Design the piston of a single-acting lift cylinder. Heights are from the plane on which it rests when the ram is down.

- Bore 40 mm, stroke 450 mm. The cylinder's head has its underside at 587 mm, and the piston must end the stroke against it.
- A leak-oil port opens into a relief in the bore from 518 to 542 mm. The piston seal must stay below it.
- The rod is 28 mm across, with an M16 thread 26 mm deep in its lower end. It is guided in the cylinder's head by a 30 mm long bush that starts at 587 mm.
- Pressure up to 200 bar, so 25.1 kN upward. Gravity brings the ram down.
- Bought seal 30 × 40 × 7 and guide band 37 × 40 × 9.7.
- 40 a year.

The stroke fixes the length: 587 - 450 = 137 mm from the lower face to the shoulder that meets the head. Only the first 40 mm is full size, 39.7 mm; above it a 35 mm neck does the stopping.

The long neck does two more jobs. At full stroke the seal groove ends at 463 mm, 55 mm below the relief. The guide band's middle is then 125 mm below the rod bush's middle; a 40 mm piston stopped the same way would leave 28 mm and let the rod tilt.

The seal sits lowest, next to the oil, with the band above it. An M16 stud enters the rod. The 25.1 kN passes through the shoulder, at about 77 MPa on the rod's end, so the stud only holds the two together.

It is turned from C45 in two set-ups. Two 4 mm holes in the neck take a hook spanner.

The model, in OpenSCAD:

```openscad
// Piston. Its long neck meets the gland at the end of the stroke.

$fn = 96;
eps = 0.01;

SIDES = [-1, 1];
BASE_Z0 = 40;
BASE_H = 40;
BASE_Z1 = BASE_Z0 + BASE_H;
STROKE = 450;
FOOT_H = 30;
BASE_SEAT_Z = BASE_Z1 + FOOT_H;
CYLINDER_BASE_H = 45;
BASE_PILOT = 25;
BORE = 40;
BARREL_Z1 = 805;
BARREL_Z0 = BASE_SEAT_Z + CYLINDER_BASE_H;
GLAND_L = 38;
SPANNER_HOLE = 4;
PISTON_Z = BARREL_Z0 + BASE_PILOT;
PISTON_HEAD = 40;
PISTON_NECK_D = 35;
PISTON_STUD = 16;
PISTON_STUD_L = 22;
PISTON_L = BARREL_Z1 - GLAND_L - STROKE - PISTON_Z;
CUP_D = 30;
CUP_H = 7;
CUP_Z = 5;
WEAR_D = 37;
WEAR_H = 10;
WEAR_Z = 22;

r = (BORE - 0.3) / 2;
neck = PISTON_NECK_D / 2;
stud = PISTON_STUD / 2;

// The half section (radius, z) of a round piece.
module half_section() {
    polygon([
        [0, 0], [r - 1, 0], [r, 1],
        [r, CUP_Z], [CUP_D / 2, CUP_Z],
        [CUP_D / 2, CUP_Z + CUP_H + 1], [r, CUP_Z + CUP_H + 1],
        [r, WEAR_Z], [WEAR_D / 2, WEAR_Z],
        [WEAR_D / 2, WEAR_Z + WEAR_H], [r, WEAR_Z + WEAR_H],
        [r, PISTON_HEAD], [neck, PISTON_HEAD],
        [neck, PISTON_L], [stud - 1.5, PISTON_L],
        [stud - 1.5, PISTON_L + 4], [stud, PISTON_L + 4],
        [stud, PISTON_L + PISTON_STUD_L - 1.5],
        [stud - 1.5, PISTON_L + PISTON_STUD_L],
        [0, PISTON_L + PISTON_STUD_L]
    ]);
}

module piston() {
    difference() {
        rotate_extrude() half_section();
        for (s = SIDES)  // for a hook spanner
            translate([0, 0, 2 * PISTON_HEAD])
                rotate([0, s * 90, 0])
                    translate([0, 0, neck - SPANNER_HOLE])
                        cylinder(d = SPANNER_HOLE, h = SPANNER_HOLE + eps);
    }
}

piston();
```
